Four posts hold the top plate of a quadcopter 28 mm above its floor plate, at the corners of the camera bay. An M3 screw enters each end through a 3.2 mm hole in laminate, reaching 5.5 mm into the post from below and 4 mm from above; both are tightened to 0.4 N m, about 670 N. The upright side of the camera bay ends 2.7 mm from the post's axis, and the post mustn't touch it. In a 10 g pull-out from a dive, the 250 g battery presses 25 N on the top plate, and every gram counts. With 3,000 frames a year, 12,000 posts are needed.

Screw tension, not the battery, loads this post. The ends must therefore bear on enough laminate within a radius of 2.7 mm. A 5 mm diameter leaves 0.2 mm beside the camera bay. I keep the end chamfers to 0.1 mm, so about 10 mm² bears outside the 3.2 mm hole and the pressure is 67 MPa. A larger chamfer would eat directly into that ring.

Aluminium 6061-T6 is light and holds an M3 thread well at 4 mm of engagement. The post is turned from bar to 28 mm and drilled through at 2.5 mm, the tap size, which saves mass and lets chips out. Each end is threaded 7 mm deep, so the longer screw can't bottom. A countersunk mouth 3.1 mm across starts the screw and stays inside the plate's hole.

The part in build123d (millimetres):

```python
"""Front standoff."""

from build123d import *

ARM_T = 5.5
BOTTOM_T = 2.5
REAR_STANDOFF_L = 20
FRONT_STANDOFF_L = REAR_STANDOFF_L + BOTTOM_T + ARM_T
M3 = 3
M3_PITCH = 0.5
STANDOFF_D, STANDOFF_CHAMFER = 5, 0.1
STANDOFF_THREAD_L, STANDOFF_MOUTH_D = 7, 3.1
length = FRONT_STANDOFF_L

with BuildPart() as post:
    Cylinder(STANDOFF_D / 2, length, align=(Align.CENTER, Align.CENTER, Align.MIN))
    chamfer(post.edges().filter_by(GeomType.CIRCLE), STANDOFF_CHAMFER)
    Hole((M3 - M3_PITCH) / 2)
    with Locations(Pos(0, 0, length), Rot(180, 0, 0)):
        CounterSinkHole(M3 / 2, STANDOFF_MOUTH_D / 2, STANDOFF_THREAD_L, 90)

result = post.part
```
